- The moving eye of a hinge that carries a tipping stone table through 85°.
- Datum: the hinge pin's axis; the pin is 40 mm.
- A plain bush, 44 mm outside and 25 mm long, is pressed into the eye.
- Fixed ears stand on both sides, 27 mm apart.
- Above is the table's hinge leaf. Its flat underside lies 43 mm over the axis, from 36 mm in front to 68 mm behind.
- The fixed bracket's face stands 52 mm behind the axis.
- Load: 24 kN forward on the eye as the loaded table starts to rise, with about 1 kN vertical.
- Slow movement, in water and slurry.
- Two per machine, 240 a year.

Bush and ears settle the thickness: 25 mm gives the bush its full length and leaves 1 mm beside each ear. The piece is laser-cut S235, welded to the leaf. The eye is bored only after welding, because weld shrinkage would otherwise tilt the bush.

The round end has a radius of 35, so 13 mm of steel surrounds the bush. Across the eye, 24 kN / (2 x 13 x 25) = 37 MPa.

The pull is forward and 43 mm below the leaf, so it stretches the rear of the root. The root therefore reaches 45 mm behind the axis but only 31 in front. Over its 76 mm the bending stress is 43 MPa, and the rear corner still clears the bracket by 7 mm.

CAD program (CadQuery, mm):

```python
"""Knuckle."""

import math
import cadquery as cq

LEAD_IN = 0.5
TABLE_LOW = 350
HINGE_Z = 272
HINGE_R = 35
KNUCKLE_T = 25
KNUCKLE_BUSH = 44
LEAF_T = 15
HINGE_PAD_T = 20
LEAF_LOW = TABLE_LOW - HINGE_PAD_T - LEAF_T


def eye_lug(radius, hole, thickness, *root):
    """A plate with a round end about its pin, drawn out to the points of its root."""
    tangents = []
    for (u, v), sense in ((root[-1], 1), (root[0], -1)):
        angle = math.atan2(v, u) + sense * math.acos(radius / math.hypot(u, v))
        tangents.append((radius * math.cos(angle), radius * math.sin(angle)))
    return (
        cq.Workplane("XY")
        .polyline([*root, tangents[0]])
        .threePointArc((0, -radius), tangents[1])
        .close()
        .moveTo(0, 0)
        .circle(hole / 2)
        .extrude(thickness)
        .edges(cq.selectors.RadiusNthSelector(0))
        .chamfer(LEAD_IN)
    )


def make_knuckle():
    return eye_lug(HINGE_R, KNUCKLE_BUSH, KNUCKLE_T, (HINGE_R + 10, LEAF_LOW - HINGE_Z), (4 - HINGE_R, LEAF_LOW - HINGE_Z))


result = make_knuckle()
```
